Belly of a small folding quadcopter: it closes the hull, carries two swinging rear arms and guides a slide-in battery. Datum: ground z = 0, centre line x = 0, nose to −y; mm.

- Hull rim above at z = 12.4, from y = −33.8 to 57.3; half-width 15.2 at the waist, 27 at the tail. Its bosses for 1.7 × 5 screws from below end at (0, −29.5, 27.5) and (±17.6, 53.3, 22.5); the tail ones are 3.6 across. Inside, the rim is cut back to x = ±14.75, 0.95 high, between y = ±29.3, to take lips.
- Arm pivots (±22, 46): pin 4 × 2.6 under a heel at z = 3.9; 3 N sideways. Arms, 9.6 wide, swing 115° from 1.5° outward of forward. Roots, radius 5.2 and up to z = 12.1, have 45° notches to click into. Stop both ends.
- Battery 27.8 × 11.7, centre z = 14.6, from y = −15 out through the tail; key 1.1 × 1 below it at x = 8.6.
- Contacts 2.8 × 0.5 at (±3.2, −20, 14.6), screws 1.4 × 4.
- 3 mm LED through the front rim at x = 5.8.
- Driver access at (±10, −27.5), (0, 49.5).
- Air for the electronics.
- 200,000 a year.

One ABS moulding can hold the pivots, stops, springs and rails, so nothing is added to the arms' joints. The walls are 1 mm.

Each pivot is a boss under the floor with a 4.2 mm bore. Beside it stands a detent finger, 6.5 mm wide and 1.3 thick. A finger rising only from the floor would be short and stiff, so it stands on the end of a floor strip, between 1 mm slits, and the strip bends with it. Openings in the side walls let the arms swing, and the edges of these openings carry the stops.

Two rails at x = ±10.3 carry the battery with 0.15 mm of play, and the tail has a notch for its key. The bay's end wall runs from side to side, and a spine ties it to the front screw tower. The spine also parts the two contacts.

Hollow towers, 3.5 mm inside, take the screw heads up to the hull's bosses. Three 4.5 mm holes pass the driver. The 18 slots let air in under the battery only, since the rails and the end wall leave it a gap of just 0.15 mm there. The electronics get their air round the arms' roots and through the two front driver holes; if they run hot, further slots belong in the floor ahead of the end wall.

The model, in CadQuery:

```python
"""Bottom shell."""

import math
import cadquery as cq

WALL = 1.0
DRAFT = 0.6
COVE, RIB_COVE = 0.5, 0.3  # radii of inside corners: between walls, and at the roots of ribs and bosses
PLAY = 0.15  # between mouldings that slide on each other
FOLD_X = 22
REAR_Y, REAR_Z, REAR_SWING = 46, 5, 115
SPLAY = 1.5  # a folded arm points this far outward
FOLD_STOP = 7.2  # and meets its stop this far from the fold
SMALL_PILOT = 1.1
SMALL_BOSS = 3.3
BODY_CLEAR = 1.9
BODY_BOSS = 3.6
SHORT_SCREW_L = 4
WELL_D = 3.5
ARM_W = 9.6
ROOT_H = 7.1
PIN_D, PIN_L = 4, 2.6  # the lower pivot, which runs in a boss under its floor
HEEL_T = 1.1
FINGER_T, FINGER_W, FINGER_SLIT, NOSE_TIP, NOSE_W, NOSE_Z = 1.3, 6.5, 1, 4.25, 2.6, 5.6
SLOT_END = FOLD_X - 3.7  # the opening before a finger is wide enough for a tapered pin of the mould
REAR_FINGER_X, STRIP_X = 16.4, 11.3  # a rear finger stands on the end of a strip of the floor, which bends with it
LOW_SEAM, DECK = REAR_Z + ROOT_H + 0.3, 28.5
BELLY_TOP = REAR_Z - HEEL_T - PLAY
BELLY = BELLY_TOP - WALL
WAIST = 15.4
HULL_FRONT = -34
TAIL = 57.5
LIP_X, LIP_Y, LIP_H, SPIGOT_H = WAIST - 0.7, 29, 0.8, 1.2  # lips and spigots locate the bottom shell on the hull
BELLY_PLAN = [(WAIST, HULL_FRONT, 3), (WAIST, 36.5, 3), (25.2, 42.5, 3), (26.6, 51.7, 3), (21.5, TAIL, 3)]
EMITTER_X = 5.8  # the LED, which looks ahead through the rim
NECK_Y = -27.5
TOP_SCREWS = [(10, NECK_Y), (-10, NECK_Y), (0, 49.5)]
BELLY_SCREWS = [(0, -29.5, DECK - WALL), (17.6, 53.3, DECK - 6), (-17.6, 53.3, DECK - 6)]
PACK_W = 27.8
PACK_FRONT = -15
PACK_Z = 14.6
PACK_H = 11.7
KEY_X, KEY_W, KEY_H = 8.6, 1.1, 1  # a rib under the case, so that it can't go in upside down
TAB_W = 2.8
TAB_T = 0.5
TAB_X = 3.2
CONTACT_Y = PACK_FRONT - 5
RAIL_X = 10.3


def both(half):
    """The whole of a symmetric plan, anticlockwise, from its left half."""
    return [*half, *[(-p[0], *p[1:]) for p in reversed(half)]]


def pair(x, y):
    return [(x, y), (-x, y)]


def oblong(x0, x1, y0, y1):
    (x0, x1), (y0, y1) = sorted((x0, x1)), sorted((y0, y1))
    return [(x0, y0), (x1, y0), (x1, y1), (x0, y1)]


def sided(corners, side):
    """The corners as they are (1), or mirrored to the right side (-1)."""
    return corners if side > 0 else [(-p[0], *p[1:]) for p in reversed(corners)]


def tan(degrees):
    return math.tan(math.radians(degrees))


def outline(corners, z=0, inset=0):
    """A wire at height z through corners (x, y, radius), anticlockwise. Its sides move in by inset."""
    n, edges, ends = len(corners), [], []
    spots = [cq.Vector(c[0], c[1], z) for c in corners]
    for k, spot in enumerate(spots):
        a, b = (spot - spots[k - 1]).normalized(), (spots[(k + 1) % n] - spot).normalized()
        turn = a.cross(b).z
        spot = spot + (b - a) * (inset / turn)
        if len(corners[k]) < 3 or not corners[k][2]:
            ends.append((spot, spot))
            continue
        radius = max(corners[k][2] - math.copysign(1, turn) * inset, 0.3)
        half = math.acos(a.dot(b)) / 2
        reach = radius * math.tan(half)
        ends.append((spot - a * reach, spot + (b - a).normalized() * (radius * (1 / math.cos(half) - 1)), spot + b * reach))
    for k, end in enumerate(ends):
        edges.append(cq.Edge.makeLine(ends[k - 1][-1], end[0]))
        if len(end) == 3:
            edges.append(cq.Edge.makeThreePointArc(*end))
    return cq.Wire.assembleEdges(edges)


def pad(corners, z0, z1, draft=DRAFT, inset=0):
    """An extrusion that has its outline at z0 and narrows toward z1."""
    if not draft:
        return cq.Solid.extrudeLinear(outline(corners, z0, inset), [], cq.Vector(0, 0, z1 - z0))
    return cq.Solid.makeLoft([outline(corners, z0, inset), outline(corners, z1, inset + abs(z1 - z0) * tan(draft))], True)


def boss(spots, z0, z1, d, draft=DRAFT):
    """Round bosses or holes, d across at z0, that narrow toward z1."""
    height = abs(z1 - z0)
    if draft:
        body = cq.Solid.makeCone(d / 2, d / 2 - height * tan(draft), height)
    else:
        body = cq.Solid.makeCylinder(d / 2, height)
    planes = [cq.Plane((x, y, z0), (0.6, 0.8, 0), (0, 0, z1 - z0)) for x, y in spots]
    return cq.Workplane().newObject([body.moved(cq.Location(plane)) for plane in planes])


def rib(corners, crest, floor):
    """A rib that has its outline at its crest, widens toward the floor, and runs into it in a cove."""
    ground = pad(corners, floor, floor - WALL, 0, -1)
    body = cq.Workplane(obj=ground).union(pad(corners, crest, floor, -DRAFT))
    root = body.faces("|Z").faces("<Z[1]").val().innerWires()[0].Edges()
    return body.newObject(root).fillet(RIB_COVE).cut(ground)


def post(spots, crest, floor, d):
    """Round bosses, d across at the crest, that widen toward the floor and run into it in a cove."""
    foot, reach, lean = d / 2 + (crest - floor) * tan(DRAFT), RIB_COVE * tan(45 - DRAFT / 2), math.radians(DRAFT)
    body = (
        cq.Workplane("XZ")
        .moveTo(0, floor)
        .lineTo(0, crest)
        .lineTo(d / 2, crest)
        .lineTo(foot - reach * math.sin(lean), floor + reach * math.cos(lean))
        .tangentArcPoint((foot + reach, floor), relative=False)
        .close()
        .revolve(360, (0, 0), (0, 1))
        .rotate((0, 0, 0), (0, 0, 1), 50)
    )
    return cq.Workplane().newObject([body.translate((x, y, 0)).val() for x, y in spots])


def wells(shell, screws, skin, spigot=0):
    """Hollow towers that rise from a floor whose underside lies at skin, and take the screws' heads. A spigot carries on their taper."""
    for x, y, z in screws:
        shell = (
            shell.union(post([(x, y)], z + spigot, skin + WALL, WELL_D + 2 * WALL - 2 * spigot * tan(DRAFT)))
            .cut(boss([(x, y)], z - WALL, skin, WELL_D, -DRAFT))
            .cut(boss([(x, y)], z - WALL, z, BODY_CLEAR, 0))
        )
        if spigot:
            shell = shell.cut(boss([(x, y)], z, z + spigot, BODY_BOSS + 0.06, -5))
    return shell


def polar(r, degrees, x=0, y=0):
    return x + r * math.cos(math.radians(degrees)), y + r * math.sin(math.radians(degrees))


def open_side(along, off=0):
    """A point by that side of the opened left rear arm which meets the body."""
    way = SPLAY - 90 + REAR_SWING
    return polar(ARM_W / 2 + off, way + 90, *polar(along, way, FOLD_X, REAR_Y))


def fold_seats(shell):
    """On the floor under both rear arm roots: pivot boss, detent finger, and the stop for the folded arm."""
    y, z, face = REAR_Y, REAR_Z, REAR_FINGER_X
    half, top = FINGER_W / 2, z + ROOT_H
    shell = shell.union(boss(pair(FOLD_X, y), BELLY_TOP - WALL / 2, BELLY_TOP - PIN_L, PIN_D + 0.3 + 2 * WALL, 1))
    shell = shell.cut(boss(pair(FOLD_X, y), BELLY_TOP - PIN_L, BELLY_TOP, PIN_D + 0.2, 0))
    # The mould forms the nose through the opening round the finger.
    slot = oblong(STRIP_X, SLOT_END, y - half - FINGER_SLIT, y + half + FINGER_SLIT)
    strip = oblong(STRIP_X, face - FINGER_T / 2, y - half, y + half)
    leans = {BELLY: 0, top: (top - BELLY) * tan(DRAFT)}
    # the detent's nose, with flanks at 45 degrees
    apex, flank = FOLD_X - NOSE_TIP + 0.17, NOSE_W / 2
    nose = [(apex, y, 0.4), (apex - flank, y + flank), (face - 0.1, y + flank), (face - 0.1, y - flank), (apex - flank, y - flank)]
    reach = FOLD_X - ARM_W / 2 + FOLD_STOP * tan(SPLAY) - 0.02
    stop = oblong(WAIST - 0.9, reach, y - FOLD_STOP, y - FOLD_STOP - 1.2)
    for side in (1, -1):
        finger = cq.Solid.makeLoft(
            [outline(sided(oblong(face - FINGER_T + d, face + d, y - half + d, y + half - d), side), h) for h, d in leans.items()], True
        )
        shell = (
            shell.cut(pad(sided(slot, side), BELLY, BELLY_TOP + RIB_COVE, 0))
            .union(pad(sided(strip, side), BELLY, BELLY_TOP, 0))
            .union(finger)
            .union(pad(sided(nose, side), z + NOSE_Z, top, 0))
            .union(pad(sided(stop, side), BELLY_TOP, z + 1.5, 0))
        )
    return shell


rail, rim = PACK_Z - PACK_H / 2 - PLAY, (DECK - LOW_SEAM) * tan(DRAFT)

shell = cq.Workplane(obj=pad(both(BELLY_PLAN), LOW_SEAM, BELLY, 1, rim)).faces("<Z").edges().fillet(0.8)
room = cq.Workplane(obj=pad(both(BELLY_PLAN), LOW_SEAM, BELLY_TOP, 1, rim + WALL)).faces("<Z").edges().fillet(COVE)
shell = shell.cut(room)

# windows for the rear arms, their rear walls being the stops of the opened arms; the battery's rails
inner, outer, ahead = WAIST - 1.6, WAIST + 0.6, REAR_Y - FOLD_STOP
window = [(inner, ahead), (outer, ahead), (outer, 30), (31, 30), open_side(12, 0.3), open_side(2.9, 0.3), (inner, REAR_Y + 4)]
stop = [open_side(*at) for at in ((2.9, 0), (5.2, 0), (4.7, 1.3), (2.9, 1.3))]
for side in (1, -1):
    shell = (
        shell.cut(pad(sided(window, side), BELLY_TOP, LOW_SEAM, 0))
        .union(pad(sided(stop, side), BELLY_TOP, LOW_SEAM))
        .union(rib(sided(oblong(RAIL_X - 0.5, RAIL_X + 0.5, PACK_FRONT - 0.5, TAIL - 0.8), side), rail, BELLY_TOP))
        .union(pad(sided(oblong(WAIST - rim - WALL, LIP_X, -LIP_Y, LIP_Y), side), LOW_SEAM, LOW_SEAM + LIP_H, 3))
    )

# the LED's seat: half of it lies in the hull and half in the bottom shell
shell = shell.cut(cq.Workplane("XZ", origin=(EMITTER_X, HULL_FRONT - 1, LOW_SEAM)).circle(3.1 / 2).extrude(-3))
shell = shell.cut(pad(oblong(-PACK_W / 2 - 0.25, PACK_W / 2 + 0.25, TAIL - 2, TAIL + 1), rail, LOW_SEAM, -DRAFT))
shell = shell.cut(pad(oblong(KEY_X - KEY_W / 2 - 0.4, KEY_X + KEY_W / 2 + 0.4, TAIL - 2, TAIL + 1), rail - KEY_H - 0.2, rail, 0))

# the battery's end wall runs from side to side; a spine ties it and the contacts' bosses to the front well, and parts the contacts
shell = (
    shell.union(pad(oblong(-RAIL_X, RAIL_X, PACK_FRONT - 1.15, PACK_FRONT - PLAY), PACK_Z + 0.8, BELLY_TOP, -DRAFT))
    .union(rib(oblong(0.9 - WAIST, WAIST - 0.9, PACK_FRONT - 1.15, PACK_FRONT - PLAY), LOW_SEAM - 0.5, BELLY_TOP))
    .union(rib(oblong(-0.48, 0.48, BELLY_SCREWS[0][1] + WELL_D / 2 + 0.6, PACK_FRONT - 0.5), PACK_Z + 0.8, BELLY_TOP))
    .union(pad(oblong(-TAB_X, TAB_X, CONTACT_Y - 0.5, CONTACT_Y + 0.5), PACK_Z - 1, BELLY_TOP, -DRAFT))
)
for x in (TAB_X, -TAB_X):
    tab = oblong(x - TAB_W / 2 - 0.1, x + TAB_W / 2 + 0.1, PACK_FRONT - 2, PACK_FRONT + 1)
    shell = shell.cut(pad(tab, PACK_Z - TAB_T / 2, PACK_Z + 1, 0))
shell = shell.union(post(pair(TAB_X, CONTACT_Y), PACK_Z - TAB_T / 2, BELLY_TOP, SMALL_BOSS))
shell = shell.cut(boss(pair(TAB_X, CONTACT_Y), PACK_Z, PACK_Z - SHORT_SCREW_L - 0.3, SMALL_PILOT, 0))

# screw wells, the driver's way to the top shell's screws, and vents
for x, y, _ in BELLY_SCREWS:
    shell = shell.union(pad(oblong(x - 2, x + 2, y, TAIL - 0.7 if y > 0 else HULL_FRONT + 0.7), LOW_SEAM, BELLY_TOP, -DRAFT))
shell = wells(shell, BELLY_SCREWS[:1], BELLY)
shell = wells(shell, BELLY_SCREWS[1:], BELLY, SPIGOT_H)
shell = fold_seats(shell)
shell = shell.cut(boss(TOP_SCREWS, BELLY, BELLY_TOP, WELL_D + 1, 0))
vents = cq.Workplane("XY", origin=(0, 16, BELLY)).rarray(3, 19, 6, 3).slot2D(17, 1.6, 90).extrude(WALL)
shell = shell.cut(vents)

result = shell
```
